- Job: seal the joint between a robot's plastic top cap and the metal flange of its camera head, against splashes from above.
- Datum: the head's upright turning axis.
- Flange, above: 168 × 152 mm with 12 mm corners.
- Cap, below: flat under the whole flange. Its opening is a cross, made of a 136 × 76 and a 114 × 132 mm rectangle. The head's drive is lowered through it and must not catch.
- Four pillars pass the cap at (±66, ±58), 10 mm thick there, in 11 mm holes, and carry the flange. An M6 bolt from above holds it to each pillar, through a 6.6 mm hole. No load goes through the cap.
- Gap between cap and flange: 1.0 mm by the drawing, but about 1.3 as made, because the cap's top comes out thin.
- The joint is opened whenever the head is serviced.
- 60 a year.

The gap varies with the cap's wall, so a hard gasket would either leak or bow the cap. Foam takes up the difference. At 2 mm thick it is squeezed by a third in the usual 1.3 mm gap, and by half if the cap comes out at full thickness.

It is laser-cut from sheet, so the cross-shaped opening costs nothing extra. The outside follows the flange and the inside follows the cap's opening, so no foam hangs in the drive's way. That leaves a band 16 mm wide at the sides and 10 mm at front and rear.

The pillar holes are 10 mm, the same as the pillars, so the foam fits closely and the pillars hold the gasket in place while the head comes down. The narrowest land is the 4 mm between a pillar's hole and the opening. It keeps no water out, because both sides of it lead into the body. From outside, water has 10 mm of foam to cross at front and rear, and 13 mm to reach a pillar's hole. But water that gets under a bolt's head runs down the pillar and through the cap's 11 mm hole, and crosses no land at all. The gasket can't stop that, so each bolt and its washer must be bedded in sealant every time the head goes on. The pillars are the place to look at first in a splash test.

CAD program (build123d, mm):

```python
"""Flange gasket."""

from build123d import *

CORNERS = [(-1, -1), (1, -1), (-1, 1), (1, 1)]
PILLAR_X = 66
PILLAR_Y = 58
PILLAR_NECK_D = 10
FLANGE = (168, 152)
DOWN = (Align.CENTER, Align.CENTER, Align.MAX)


def four(x, y, z=0):
    return [Pos(sx * x, sy * y, z) for sx, sy in CORNERS]


def on(frames, places):
    """Each of the places in each of the frames."""
    frames, places = (v if isinstance(v, list) else [v] for v in (frames, places))
    return [frame * place for frame in frames for place in places]


def raised(places, height):
    return on(places, Pos(0, 0, height))


PILLARS = four(PILLAR_X, PILLAR_Y)


def drill(places, d, depth, above=0):
    with Locations(*raised(places, above)):
        Cylinder(d / 2, depth + above, align=DOWN, mode=Mode.SUBTRACT)


def rounded(points, plane=Plane.XY):
    """A polygon of (x, y) corners; a third number rounds that corner."""
    with BuildSketch(plane) as outline:
        corners = [p[:2] for p in points]
        clockwise = sum((b[0] - a[0]) * (b[1] + a[1]) for a, b in zip(corners, corners[1:] + corners[:1])) > 0
        Polygon(*(corners[::-1] if clockwise else corners), align=None)
        for x, y, r in (p for p in points if len(p) > 2):
            fillet(outline.vertices().sort_by_distance((x, y, 0))[0], r)
    return outline.sketch


def all_round(quarter):
    """The whole outline of a shape that is symmetric both ways, from its corners between +x and +y."""
    half = quarter + [(-x, y, *r) for x, y, *r in reversed(quarter)]
    return half + [(-x, -y, *r) for x, y, *r in half]


def opening(size, r=20):
    with BuildSketch() as outline:
        RectangleRounded(*size, r)
    return outline.sketch


def cap_opening():
    """The way in for the pan drive."""
    return rounded(all_round([(68, 38, 5), (57, 38, 4), (57, 66, 5)]))


FLANGE_FOAM_T = 2  # the formed cap's top is 0.3 thinner than drawn, so that the gap is 1.3 and the foam is squeezed by a third

with BuildPart() as gasket:
    extrude(opening(FLANGE, 12), amount=FLANGE_FOAM_T)
    extrude(cap_opening(), amount=FLANGE_FOAM_T, mode=Mode.SUBTRACT)
    drill(raised(PILLARS, FLANGE_FOAM_T), PILLAR_NECK_D, FLANGE_FOAM_T)

result = gasket.part
```
